The brake hose ends beside the caliper and needs a firm hold, so that its tugging never reaches the thin pipe screwed into it. The hose end has a 14 mm nose behind a 17 mm hexagon. From the hexagon's shoulder to the groove for its E-clip is 2 mm.

Design the piece that joins this to the cable bracket, a bent 4.5 mm steel sheet already on the caliper. The bracket's face is parallel to the hose's axis and 17 mm from it, and its edge lies about 4 mm behind the shoulder. The face is flat only as far as the bend of the cable seat, which turns away from the hose and crosses its line on a slant: the bend starts 15 mm behind the shoulder on the hose's line, 25 mm behind it 12 mm to the lower side, and 7 mm behind it 9.6 mm to the upper side, where the sheet ends. The joint to the bracket is permanent. It hangs in salt spray under a car; 400,000 a year.

An angle of sheet steel does this: one leg on the bracket, the other square across the hose. The clip groove asks for 2 mm sheet, so the shoulder and the E-clip trap it with little play.

It is S355 from a progressive die, welded to the bracket and zinc plated with it, so the plating also covers the weld. The single bend has a 2 mm inside radius, one thickness.

The upright leg is 24 mm wide with a round end. Its 14.4 mm hole sits 17 mm from the bracket's face, 0.2 mm clear of the nose all round, and leaves 4.8 mm of metal beside it. The other leg runs back from the bend for the weld, and its end follows the bracket's flat face, which ends 21 mm back at the leg's lower edge and 11 mm back at its middle. With a leg 29.5 mm long that narrows toward its end, about three fifths would hang free over the bracket's own bend, where it cannot be welded. So the leg ends 18 mm back at its lower edge, less 1.3 mm for the rounded corner, on a slant from there to 7 mm back at its middle, and 7 mm back from the middle to its upper edge. It is welded to the bracket along the lower edge and the slant. The slant stays at least 2 mm clear of the bracket's bend, which leaves flat sheet for the weld, and 7 mm of leg is enough for the die to hold while it makes the bend. Only the leg's upper corner still reaches over the bracket's bend, and it carries no weld.

The model, in FreeCAD:

```python
"""Hose holder.

The bracket's face is z = 0. The hose runs along +x with its shoulder at x = 4,
and +y is the lower side. REAR and HOSE_AT are places on the caliper; only the
17 mm between them, from the bracket's face to the hose's axis, is used here.
"""

import FreeCAD as App
import Part
from FreeCAD import Vector

REAR = -40
HOSE_AT = (45, -23, 48.5)
HOSE_NOSE_D = 14
HOLDER_T = 2
HOLDER_W = 24

t = HOLDER_T
radius = HOLDER_T
half = HOLDER_W / 2
hole_z = HOSE_AT[1] - REAR
bend_z = t + radius

# Foot: corners (x, y, radius); its slant keeps the weld clear of the bracket's bend
corners = [(-18, half, 1), (-7, 0, 5), (-7, -half, 2)]
points = [Vector(0, -half, 0), Vector(0, half, 0)] + [Vector(x, y, 0) for x, y, r in corners]
base = Part.Face(Part.makePolygon(points + points[:1])).extrude(Vector(0, 0, t))
for x, y, r in corners:
    middle = Vector(x, y, t / 2)
    edges = [e for e in base.Edges if (e.CenterOfMass - middle).Length < 1e-4]
    base = base.makeFillet(r, edges)

# Bend, a quarter turn upwards
points = [
    Vector(0, -half, 0),
    Vector(0, half, 0),
    Vector(0, half, t),
    Vector(0, -half, t),
]
profile = Part.Face(Part.makePolygon(points + points[:1]))
bend = profile.revolve(Vector(0, 0, bend_z), Vector(0, -1, 0), 90)

# Upright flap with the hole for the hose nose
flap = Part.makeBox(t, HOLDER_W, hole_z + half - bend_z, Vector(radius, -half, bend_z))
edges = [e for e in flap.Edges if e.BoundBox.XLength > t / 2 and e.BoundBox.ZMin > hole_z]
flap = flap.makeFillet(half - 1, edges)
flap = flap.cut(
    Part.makeCylinder((HOSE_NOSE_D + 0.4) / 2, t + 2, Vector(radius - 1, 0, hole_z), Vector(1, 0, 0))
)

result = base.fuse(bend).fuse(flap).removeSplitter()
Part.show(result)
```
